A panel board's chassis is built on the bench and lifted onto four M6 studs in the cabinet's back. Please design its two identical uprights.

Heights are from the lower stud; the upper one is at 890. The studs stand 40 out of the back sheet; your front face must lie 11 out.

Sheet parts 2 mm thick bolt across both uprights through 5.5 mm holes on the stud line: cross bars at 58, 78, 455 and 475, with a rail bracket's 2 mm foot on top, and the mains' plate at 591 and 779. Their flanges drop between the uprights and end 14 from the stud line. Earth parts begin 20 outboard of it.

The breakers weigh 80 N in all. A hand on the interlock adds 100 N up or down, 117 in front of you: 11.7 N m. Earth all metal. Indoors; 2,000 a year.

A channel standing on its legs gives the 11 mm height and rests on the back sheet all along, so pushes from the front go straight into the cabinet. It is 2 mm DC01, laser cut, bent and powder coated, 25 wide. That leaves 1.5 to the flanges between the uprights.

Behind the web 9 mm stay free. A nut 6 high fits there on each M6 stud, so the web is clamped between two nuts and the legs are not squeezed. The 7 mm holes give 0.5 each way for the places of the studs. The channel is 906 long: it runs 8 past each stud, just enough for a 14.2 mm nut flange to sit fully on the web.

Six 5 mm holes take press-in M5 studs, so everything bolts on from the front and no head has to be held inside the channel. The coat is masked round the holes, and serrated nuts make the earth contact.

The part in FreeCAD (millimetres):

```python
"""Upright. The origin lies on the back sheet, midway between the M6 studs; y is up and z out of the back, so the lower stud is at y = -445.

Names that end in _Z or _ZS are heights above the cabinet's underside, where the lower stud is at 43. UPRIGHT_H counts from the back sheet's outer face.
"""

import FreeCAD as App
import Part
from FreeCAD import Vector

SHEET = 1.5  # thickness of the cabinet's back sheet
CHANNEL_THICK, CHANNEL_BEND = 2, 1.6  # thickness and inside bend radius of the upright
WALL_HOLE = 7
UPRIGHT_Z = 488
UPRIGHT_WIDTH = 25
UPRIGHT_LENGTH = 906
UPRIGHT_H = 12.5
CHASSIS_STUD_PITCH = 890
CROSS_ZS = (111, 508)
BRACKET_STUD_PITCH = 20
MAIN_Z = 728
MAIN_STUD_PITCH = 188
CLINCH_STUD_D = 5
SIDES = (-1, 1)


def bar(width, depth, length, radius):
    """Bar along y, with its two long top edges rounded."""
    box = Part.makeBox(width, length, depth, Vector(-width / 2, -length / 2, 0))
    edges = [e for e in box.Edges if e.CenterOfMass.z > depth - 0.01 and abs(e.CenterOfMass.y) < 0.01]
    return box.makeFillet(radius, edges)


def channel(width, depth, length):
    """Channel that stands on its legs."""
    outer = bar(width, depth, length, CHANNEL_BEND + CHANNEL_THICK)
    inner = bar(width - 2 * CHANNEL_THICK, depth - CHANNEL_THICK, length, CHANNEL_BEND)
    return outer.cut(inner)


CHASSIS_STUD_ZS = [UPRIGHT_Z + e * CHASSIS_STUD_PITCH / 2 for e in SIDES]
BRACKET_STUD_ZS = [z + e * BRACKET_STUD_PITCH / 2 for z in CROSS_ZS for e in SIDES]
MAIN_STUD_ZS = [MAIN_Z + e * MAIN_STUD_PITCH / 2 for e in SIDES]

upright = channel(UPRIGHT_WIDTH, UPRIGHT_H - SHEET, UPRIGHT_LENGTH)
for z in CHASSIS_STUD_ZS:
    upright = upright.cut(Part.makeCylinder(WALL_HOLE / 2, UPRIGHT_H, Vector(0, z - UPRIGHT_Z, 0)))
for z in BRACKET_STUD_ZS + MAIN_STUD_ZS:
    upright = upright.cut(Part.makeCylinder(CLINCH_STUD_D / 2, UPRIGHT_H, Vector(0, z - UPRIGHT_Z, 0)))

result = upright
Part.show(result)
```
